A small geared motor stands beside an actuator's housing and drives it by belt. This piece joins the two and lets the belt be tensioned.

Origin on the motor's axis at the housing's ledge, z up to the motor, x away from the housing.
- Motor: 16 mm across; pilot 7 mm, 1.5 long; three M1.6 threads, 3.5 deep, on 6 mm radius at 90°, 210° and 330°. Its face stands at z = 3.
- Two M2 screws come up through slots in the ledge at (−5.8, ±8.4), reaching z = 2.5. The whole motor unit slides 0.4 mm each way along x.
- Walls stand at x = ±8.4 and y = ±11.05. The ledge meets the side walls in a 1.6 mm radius.
- The belt pulls up to 15 N toward −x, 5.5 mm under the ledge.
- 360 a year, indoors.

The motor's own threads face the ledge, where no driver reaches once it is in place. A separate plate solves that: it is screwed to the motor on the bench, then clamped from below.

The plate is 3 mm thick, 16 mm long and 20.4 mm wide. That leaves exactly the 0.4 mm of slide to the wall beside the housing. The M1.6 heads sink into recesses 1.8 mm deep, so the underside lies flat on the ledge. The 1.2 mm left under each head lets a 4 mm screw enter the motor by 2.8 mm.

The M2 threads are cut in the plate itself, where the screws engage about 2.5 mm. For such short threads I prefer 303 stainless to aluminium.

A 0.6 mm chamfer runs round the lower edge. Without it, the sides would ride up on the ledge's 1.6 mm corner radius. A through hole of 7 mm centres the motor and passes its shaft. Holes and outline are milled from the underside, then the plate is faced to thickness.

The part in CadQuery (millimetres):

```python
"""Motor mount. About the motor's axis."""

import math
import cadquery as cq

CLEAR = {1.6: 1.8, 2: 2.4, 3: 3.4, 4: 4.5, 6: 6.6}
MOTOR_X = 17.8
MOTOR_D = 16
MOTOR_PILOT = (7, 1.5)
MOTOR_SCREW_R = 6
MOUNT_T, MOUNT_W, MOUNT_CORNER, MOUNT_SCREW, MOUNT_RECESS = 3, 20.4, 4, (12, 8.4), (3.4, 1.8)
MOUNT_EDGE = 0.6


def polar(r, angle, side=0.0):
    """The point r out along angle, and side to the left of that line."""
    c, s = math.cos(math.radians(angle)), math.sin(math.radians(angle))
    return r * c - side * s, r * s + side * c


MOUNT_SCREWS = [(MOUNT_SCREW[0], way * MOUNT_SCREW[1]) for way in (1, -1)]
MOUNT_HOLES = [(x - MOTOR_X, y) for x, y in MOUNT_SCREWS]
MOTOR_SCREWS = [polar(MOTOR_SCREW_R, a) for a in (90, 210, 330)]

mount = (
    cq.Workplane("XY")
    .rect(MOTOR_D, MOUNT_W)
    .extrude(MOUNT_T)
    .edges("|Z and >X")
    .fillet(MOUNT_CORNER)
    .faces("<Z")
    .edges()
    .chamfer(MOUNT_EDGE)
)
mount = (
    mount.faces(">Z")
    .workplane(origin=(0, 0, 0))
    .hole(MOTOR_PILOT[0])
    .pushPoints(MOUNT_HOLES)
    .hole(2)
    .pushPoints(MOTOR_SCREWS)
    .hole(CLEAR[1.6])
)
recesses = (
    cq.Workplane("XY")
    .pushPoints(MOTOR_SCREWS)
    .circle(MOUNT_RECESS[0] / 2)
    .extrude(MOUNT_RECESS[1])
)

result = mount.cut(recesses)
```
